Air in a robot vacuum's dust bin must go through the filter, not round it. Please design the seal between the filter's frame and the bin's rear wall.

Datum: middle of the frame. The frame is 72 x 43.5 mm with 1 mm corners, and its opening is 62 x 35.5 mm. When the bin is closed, the frame is held 2.05 mm from the wall. The wall's outlet is 60 mm wide and reaches from 9.3 to 19.3 mm above the datum. The fan pulls up to 1,000 Pa behind the filter. The owner takes the filter out often to clean it, and the seal should stay on it. The air is dry and dusty. We need 60,000 a year.

Low force matters more than strength: the cover alone presses the filter home, and suction adds to that, about 2 N over the opening. Soft open-cell foam suits this, cut from self-adhesive sheet on a steel-rule die, so it stays on the frame when the filter comes out.

The sheet is 3 mm thick. The 2.05 mm gap squeezes it by about a third, which takes up the tolerances of bin and frame.

The outline follows the frame, with lands 5 mm wide at the sides and 4 mm above and below. The wall's outlet reaches 1.5 mm past the upper land's inner edge, so only 2.5 mm of that land bears on the wall. A narrower strip would leak there first.

CAD program (build123d, mm):

```python
"""Filter seal."""

from build123d import *

DRAFT = 0.6
FILTER_SIZE = (72, 43.5, 10)
FILTER_SEAL = 3
FILTER_LAND = (5, 4)


def rect(x0, x1, y0, y1, r=0):
    with BuildSketch() as s, Locations(((x0 + x1) / 2, (y0 + y1) / 2)):
        RectangleRounded(abs(x1 - x0), abs(y1 - y0), r) if r else Rectangle(abs(x1 - x0), abs(y1 - y0))
    return s.sketch


def panel(w, h, at=(0, 0), r=0):
    return rect(at[0] - w / 2, at[0] + w / 2, at[1] - h / 2, at[1] + h / 2, r)


def union(*sketches, less=()):
    with BuildSketch() as s:
        for sketch in sketches:
            add(sketch)
        for sketch in less:
            add(sketch, mode=Mode.SUBTRACT)
    return s.sketch


def pad(sketch, z0, z1, draft=DRAFT, mode=Mode.ADD, on=Plane.XY):
    """Extrudes a sketch from z0 to z1; it narrows by the draft as it goes."""
    with BuildPart() as prism:
        extrude(sketch, abs(z1 - z0), dir=(0, 0, 1), taper=draft)
    rises = prism.part.center().Z > 0
    solid = prism.part if rises == (z1 > z0) else prism.part.mirror(Plane.XY)
    add(solid.moved(on.location * Pos(0, 0, z0)), mode=mode)


def filter_window():
    return panel(FILTER_SIZE[0] - 2 * FILTER_LAND[0], FILTER_SIZE[1] - 2 * FILTER_LAND[1], r=1)


w, h, _ = FILTER_SIZE
with BuildPart() as seal:
    pad(union(panel(w, h, r=1), less=[filter_window()]), 0, FILTER_SEAL, 0)

result = seal.part
```
